On each trolley, levers of 5 mm plate swing on nine pins fixed to slotted rails: 720 pins a year. Distances are from the rail's face.

A spacer stands on the rail, 6.3 mm long, with a seat in its outer end 8.1 mm across and 2 mm deep. Next comes the lever, from 7.5 to 12.5 mm, with a plastic bush of 8 mm bore, whose 1 mm flange lies on the lever's face toward the spacer. Then a thrust washer, 8.4 x 16 x 1.6 mm, which must end at 14.3 mm to leave the lever 0.2 mm of play on each side. One countersunk M5 x 30 screw clamps the stack and has to reach 10 mm into the rail.

The swing is under 20 degrees, slow and dry. The worst radial load is 1,430 N at the lever's middle. The outer end is in view and gets wiped.

Pin and cap are one turned piece in 303, which machines freely and resists the wiping.

The journal is 7.96 mm, a running fit in the 8 mm bush, and 10 mm long. It reaches from the washer's outer face at 14.3 mm to the bottom of the spacer's seat at 4.3 mm, so the spacer centres it. The cap's shoulder backs the washer, and the journal's length fixes the play without any setting.

The screw must enter the rail by 10 of its 30 mm, so the cap's face lies at 20 mm and the cap is 5.7 mm thick. That takes the countersunk head flush. At 25 mm across it covers the washer, and its rim is rounded 3 mm.

The bore is 5.3 mm for the screw. At the spacer's end the load bends the pin with 1,430 x 3.7 = 5.3 N m. On a section modulus of 40 mm³ that is about 133 MPa, with no help counted from the screw.

The part in build123d (millimetres):

```python
"""Pivot pin. The cap's face lies on z = 0, the journal points to -z."""

from build123d import *

FIT = 0.04  # running and slip fits, off the shaft
SINK = 11.2  # ISO 10642 M5 head
MOUTH = 0.3
PLATE_T = 5  # the lever's plate
SHELF_W = 400
PROFILE = 20
LONG_Y = (SHELF_W - PROFILE) / 2
BUSH_D = 8
BUSH_T = 1
THRUST_T, END_PLAY = 1.6, 0.2
PIN_HEAD_D, PIN_STACK = 25, 20  # cap; rail face to the cap's face
PIN_D, PIN_BORE, PIN_R = BUSH_D - FIT, 5.3, 3  # journal and bore
SPACER_PILOT = 2
FRAME_W = 320
LINK_SEAT = (LONG_Y - PROFILE / 2 - FRAME_W / 2 - PLATE_T) / 2  # rail face to lever
SPACER_L = LINK_SEAT - BUSH_T - END_PLAY
PIN_SHOULDER = LINK_SEAT + PLATE_T + END_PLAY + THRUST_T
PIN_HEAD, PIN_L = PIN_STACK - PIN_SHOULDER, PIN_SHOULDER - SPACER_L + SPACER_PILOT

r, end = PIN_D / 2, -PIN_HEAD - PIN_L
with BuildPart() as pin:
    with BuildSketch(Plane.XZ):
        Polygon((0, end), (r - MOUTH, end), (r, end + MOUTH), (r, -PIN_HEAD), (PIN_HEAD_D / 2, -PIN_HEAD), (PIN_HEAD_D / 2, 0), (0, 0), align=None)
    revolve(axis=Axis.Z)
    fillet(pin.edges().group_by(Axis.Z)[-1], PIN_R)
    CounterSinkHole(PIN_BORE / 2, SINK / 2, counter_sink_angle=90)

result = pin.part
```
